The dust bin of a robot vacuum lifts straight up out of its bay, and the user needs something to pull it by. The handle pivots on the bin's cover and must fold flat under a closed lid.

Take the middle of the pivot axis as datum. Two ears of the cover have their inner faces 32.3 mm to each side. From each ear a 2 mm steel pin points inward and ends 28 mm from the middle. The cover's flat top lies 2.6 mm below the axis, and the lid's underside 3.9 mm above it. The cover has free room for 40 mm behind the axis. The handle swings from lying backwards through 175°.

Bin, filter and dust weigh about 3 N; allow 10 N for a jerk. Make it easy to spot and to get two or three fingers through. We build 100,000 a year.

A half ring gives the fingers an opening 56 mm wide and 28 mm high once it stands up, yet folds into a flat space. It is 4 mm wide and 3 mm thick, and its underside lies on the cover.

With the pull in the middle and loose pins at the ends, the worst bending is 10 x 30 / 2 = 150 N mm. On a section of 8 mm³ that is 19 MPa, about half of what ABS bears.

Each end is an eye 4.4 mm across with a 2.2 mm bore, so it turns freely on the pin and stays 1.7 mm below the lid. The eyes leave 0.3 mm to each ear.

It is moulded, with side pins in the mould for the bores. A yellow colour makes it easy to find.

The model, in FreeCAD:

```python
"""Bin handle. Lies folded back; its pivots are on the y axis."""

import FreeCAD as App
import Part
from FreeCAD import Vector

SIDES = (1, -1)  # left, right
R = 150
HANDLE_Y = 30
HANDLE_T = 4.4


def pin(d, y0, y1):
    cylinder = Part.makeCylinder(d / 2, y1 - y0, Vector(0, 0, y0))
    return cylinder.rotated(Vector(0, 0, 0), Vector(1, 0, 0), -90)


ro = HANDLE_Y + 2
ri = HANDLE_Y - 2
z0 = -2.6
bow = Part.Wire([
    Part.Arc(Vector(0, ro, z0), Vector(-ro, 0, z0), Vector(0, -ro, z0)).toShape(),
    Part.LineSegment(Vector(0, -ro, z0), Vector(0, -ri, z0)).toShape(),
    Part.Arc(Vector(0, -ri, z0), Vector(-ri, 0, z0), Vector(0, ri, z0)).toShape(),
    Part.LineSegment(Vector(0, ri, z0), Vector(0, ro, z0)).toShape(),
])
handle = Part.Face(bow).extrude(Vector(0, 0, 0.4 - z0))
for s in SIDES:
    handle = handle.fuse(pin(HANDLE_T, s * HANDLE_Y - 2, s * HANDLE_Y + 2))
handle = handle.cut(pin(2.2, -R, R))

result = handle
Part.show(result)
```
